Inside a powder canister a slow agitator turns at about 4 rpm. Design its hub. Distances run along its axis from the middle, right positive.

- Two fixed pivot plugs, 12.3 mm across, point inward. Their shoulders are at ±60.8 mm and their tips at ±56.0 mm.
- A toothed wheel sits from 29 to 41 mm. Its bore is 17.55 mm with a flat 7.8 mm from the axis. It goes on from the right and must stay there.
- A close-wound spring bar, 5.5 mm across and 154 mm long, crosses the axis at −52.5 mm, square to the wheel's flat, and is gripped at its middle. It yields below 1 N at its tip.
- The canister's floor lies 11.7 mm below the axis at −60.5 mm and falls away at 39° to the right.
- With the drive stalled, the wheel pushes across the axis with up to 235 N, and its rim is pushed along the axis with up to 123 N, 69 mm out.
- Dry food powder, no lubricant; 4,000 a year.

Running dry on plastic plugs in food powder points to acetal, moulded. The hub is a tube 121 mm long and 20 mm across over most of its length, with about 0.3 mm of end play at each shoulder.

A 13 mm bore enters from each end. It turns loosely on the plugs and keeps the wall to about 4 mm at most, though not even: it thins to 1.8 mm at the left end and to 1.3 mm under the seat's flat at the right end. A 2.4 mm web remains in the middle. At the left end the outside drops to 16.6 mm, which leaves 2.6 mm to the sloping floor.

The wheel slides onto a flatted seat of 17.6 mm up to a shoulder at 29 mm, and snaps behind two barbs. In a stall the right plug takes about 0.8 × 235 = 188 N, 23 mm from the wheel. That alone bends the seat to roughly 12 MPa; with the sideways push on the wheel's rim it is some 20 MPa, well within acetal's strength.

The cross hole at −52.5 mm weakens the tube, so the sides are thickened next to it. The hole is cored small, then drilled and reamed to 5.4 mm, so that the 5.5 mm spring, twisted in, bites like a thread.

CAD program (OpenSCAD, mm):

```openscad
// Agitator hub. z is its axis, y is up.

$fn = 96;
eps = 0.01;

AUGER_X = 35;
HUB_D = 20;
HUB_HALF = 60.5;
HUB_BORE = 13;
HUB_SEAT = 17.6;
HUB_FLAT = 7.8;
WHEEL_BOSS = 12;
BAR_X = -52.5;
BAR_HOLE = 5.4;

r = HUB_D / 2;
seat = HUB_SEAT / 2;
shoulder = AUGER_X - WHEEL_BOSS / 2;
barb = AUGER_X + WHEEL_BOSS / 2 + 0.05;
seat_chamfer = 0.5;
bore_depth = HUB_HALF - 1.2;
bore_draft = 0.5;

module tube() {
    rotate_extrude()
        polygon([
            [0, -HUB_HALF], [8.3, -HUB_HALF], [8.3, BAR_X + 3.5], [r, BAR_X + 3.5],
            [r, 20], [r - 0.6, 20], [r - 0.6, shoulder], [0, shoulder]
        ]);
}

// A D section, its flat toward y, chamfered all round its end.
module wheel_seat() {
    difference() {
        rotate_extrude()
            polygon([
                [0, shoulder - eps], [seat, shoulder - eps], [seat, HUB_HALF - seat_chamfer],
                [seat - seat_chamfer, HUB_HALF], [0, HUB_HALF]
            ]);
        rotate([90, 0, 90])
            linear_extrude(HUB_D, center = true)
                polygon([
                    [HUB_FLAT, shoulder - 1], [r, shoulder - 1], [r, HUB_HALF + eps],
                    [HUB_FLAT - seat_chamfer - eps, HUB_HALF + eps],
                    [HUB_FLAT, HUB_HALF - seat_chamfer]
                ]);
    }
}

module barbs() {
    for (start = [-30, 150])  // the wheel snaps over two barbs
        rotate([0, 0, start])
            rotate_extrude(angle = 60)
                polygon([
                    [seat - 0.4, barb], [seat + 0.35, barb],
                    [seat + 0.35, barb + 0.5], [seat - 0.4, barb + 4]
                ]);
}

// A drafted bore that is HUB_BORE across at the top end.
module bore() {
    translate([0, 0, HUB_HALF - bore_depth])
        cylinder(
            h = bore_depth + eps,
            r1 = HUB_BORE / 2 - bore_depth * tan(bore_draft),
            r2 = HUB_BORE / 2 + eps * tan(bore_draft)
        );
}

difference() {
    union() {
        tube();

        // the block at the bar
        translate([0, 0, BAR_X])
            linear_extrude(3.5)
                polygon([
                    [0.4 - r, 0], [0.5 - r, 5], [r - 0.5, 5],
                    [r - 0.4, 0], [r - 0.5, -5], [0.5 - r, -5]
                ]);

        // a small rib beside the block, 0.4 proud of the tube
        translate([-r - 0.4, -1.2, BAR_X + 3.5])
            cube([1.4, 2.4, 4]);

        wheel_seat();
        barbs();
    }

    bore();
    mirror([0, 0, 1]) bore();

    translate([0, 0, BAR_X])
        rotate([90, 0, 0])
            cylinder(h = 2 * HUB_D, d = BAR_HOLE, center = true);
}
```
